Two floor frames of a welding cell are levelled separately and then tied together by a steel box beam, and this part joins an end of the beam to the upright steel side of a frame. Take as datum the point on the frame's side 70 mm above the floor, level with the beam's top: the beam is 76.2 mm wide, its centreline passes 95 mm straight out from the datum at 37.5° to the frame's normal, and it ends 30 mm beyond that point, toward the frame. When the arm on one frame stops hard, the joint takes up to 2 kN in any direction; it stands indoors near the floor, and 300 are made a year.

A flat plate lying on top of the beam suits this joint, because the beam can be shifted under it until both frames are level and then welded in place. The slanted beam needs no mitred end.

The plate reaches 165 mm out and is 120 mm wide. That covers about 80 mm of one edge of the beam and 90 mm of the other. Both edges lie under the plate, at most 70 mm above the floor, where a welder can hardly bring in a torch or see the seam. So the site weld goes on top, along the plate's own edge where it crosses the beam: about 100 mm, round one outer corner. The straight 120 mm edge is welded to the frame.

The worst load is 2 kN up or down at the far end of the site weld, 165 mm from the frame: 330 N m on a section of 120 × 12.7 mm gives 102 MPa, well within S235. Sideways the plate is far stiffer.

It is laser-cut, with no holes or bends. The two outer corners have a 12 mm radius, since they stick out at ankle height. The same piece fits both ends of the beam.

CAD program (CadQuery, mm):

```python
"""Tie lug."""

import cadquery as cq

MID_T = 12.7

thickness = MID_T

result = (
    cq.Workplane("XY")
    .box(165, 120, thickness, centered=(False, True, False))
    .edges("|Z and >X")
    .fillet(12)
)
```
